Design the sliding half of a drone's quick-release clamp. It lies on a flat bed in a 44 mm wide channel. A fixed lip holds its rear end and a lever's cone its front end, both leaning over it at 30 degrees from the vertical up to 4 mm above the bed. Carried down, their faces meet the bed 70 mm apart. On its top, 10 mm above the bed, it carries another plate, clamped by two M4 screws 16 mm apart that enter from below with heads 7.6 mm wide and 2.2 mm high. That plate must shift 40 mm along the channel. A catch 5 mm wide, 14 mm ahead of the centre, moves 2.3 mm sideways against a spring 4 mm in diameter and 8 mm long, and comes out through one side, 1.5 mm above the bed. At rest its tail stands 12 mm from the centre line, with a heel under it that is 2.5 mm long and reaches down to 0.2 mm above the bed; the spring behind it has its axis 7.4 mm above the bed. The pull is about 75 N, and crews open it daily outdoors. Yearly need: 120.

Daily sliding under a hard lip calls for metal, so the plate is milled from 6061 and anodised. It is 69.4 x 43.8 x 10 mm with its sharp edges blunted, and its ends lean at the same 30 degrees as lip and cone, so pressure from the front also drives it down onto the bed.

Two screws 16 mm apart that travel 40 mm need a slot of 16 + 40 + 4 = 60 mm, and its ends serve as the stops. They break out through the top 1.3 mm of the bevels, well above the 4 mm that is gripped. Below, a groove 8 mm wide and 2.5 mm deep sinks the heads clear of the bed.

The catch lies in a 5.2 mm channel, open at the top and closed by the plate that is carried. A deeper slot under it stops its heel at both ends of the stroke. The spring's seat is squared with small corner reliefs. Chamfers of 1 mm along the lower side edges help it into the channel.

The part in OpenSCAD (millimetres):

```openscad
// Wedge plate.

$fn = 96;

M4_CLEAR = 4.3;
PLAY = 0.2;  // round the catch and its spring
TAB_RELIEF = 1.3;
CLAMP_SCREW = 8;
LEAD_IN = 1;
WEDGE_L = 70;
WEDGE_W = 43.8;
WEDGE_H = 10;
WEDGE_BLUNT = 0.3;
BEVEL = 30;
// travel of the plate that is carried, forward and back from its usual place
SLIDE_FORE = 37;
SLIDE_AFT = 3;
SLIDE_REACH = CLAMP_SCREW + (SLIDE_FORE + SLIDE_AFT) / 2;  // the slide's two M4 screws run so far each way in the wedge plate
GROOVE_W = 8;
GROOVE_H = 2.5;
CATCH_X = -14;
CATCH_T = 5;
CATCH_TAIL = 12;
CATCH_HEEL = 2.5;
CATCH_TRAVEL = 2.3;
CATCH_FLOOR = 1.5;
SPRING_D = 4;
SPRING_L = 8;
SPRING_Z = 7.4;
CUTTER_R = 1.7;  // inside corners round the catch

SPRING_FLOOR = SPRING_Z - SPRING_D / 2 - PLAY;
HEEL_SLOT_H = CATCH_FLOOR + PLAY;

width = CATCH_T + PLAY;
slope = tan(BEVEL);
eps = 0.01;

// Centred in x, from y = 0 up
module rounded_rectangle(w, l, r) {
    translate([0, l / 2])
        offset(r = r)
            square([w - 2 * r, l - 2 * r], center = true);
}

// Round-ended slot along x
module slot(centres, d) {
    hull()
        for (s = [-1, 1])
            translate([s * centres / 2, 0])
                circle(d = d);
}

// The catch's channel
module channel() {
    translate([CATCH_X, CATCH_TAIL - CATCH_TRAVEL - CUTTER_R])
        rounded_rectangle(width, WEDGE_W / 2 - CATCH_HEEL, CUTTER_R);
}

// The spring's room with a square seat
module room() {
    seat = CATCH_TAIL - SPRING_L;
    inset = TAB_RELIEF * 0.65;
    translate([CATCH_X, seat]) {
        translate([-width / 2, 0])
            square([width, SPRING_L]);
        for (s = [-1, 1])
            translate([s * (width / 2 - inset), inset])
                circle(TAB_RELIEF);
    }
}

// The slot whose ends stop the catch's heel
module heel() {
    translate([CATCH_X, CATCH_TAIL - CATCH_TRAVEL])
        rounded_rectangle(width + 2 * CUTTER_R, CATCH_TRAVEL + CATCH_HEEL, CUTTER_R);
}

module side() {
    foot = WEDGE_L / 2 - WEDGE_BLUNT;
    top = WEDGE_L / 2 - WEDGE_H * slope;
    polygon([
        [foot, 0], [foot, WEDGE_BLUNT / slope], [top, WEDGE_H],
        [-top, WEDGE_H], [-foot, WEDGE_BLUNT / slope], [-foot, 0]
    ]);
}

module wedge() {
    difference() {
        rotate([90, 0, 0])
            linear_extrude(WEDGE_W, center = true)
                side();

        for (y = [-WEDGE_W / 2, WEDGE_W / 2])
            translate([0, y, 0])
                rotate([90, 0, 90])
                    linear_extrude(WEDGE_L, center = true)
                        circle(LEAD_IN, $fn = 4);

        // its ends stop the M4 screws
        translate([0, 0, -eps])
            linear_extrude(WEDGE_H + 2 * eps)
                slot(2 * SLIDE_REACH + 4 - M4_CLEAR, M4_CLEAR);

        // for their heads
        translate([0, 0, -eps])
            linear_extrude(GROOVE_H + eps)
                slot(2 * SLIDE_REACH, GROOVE_W);

        translate([0, 0, CATCH_FLOOR])
            linear_extrude(WEDGE_H)
                channel();
        translate([0, 0, SPRING_FLOOR])
            linear_extrude(WEDGE_H)
                room();
        translate([0, 0, -eps])
            linear_extrude(HEEL_SLOT_H + eps)
                heel();
    }
}

wedge();
```
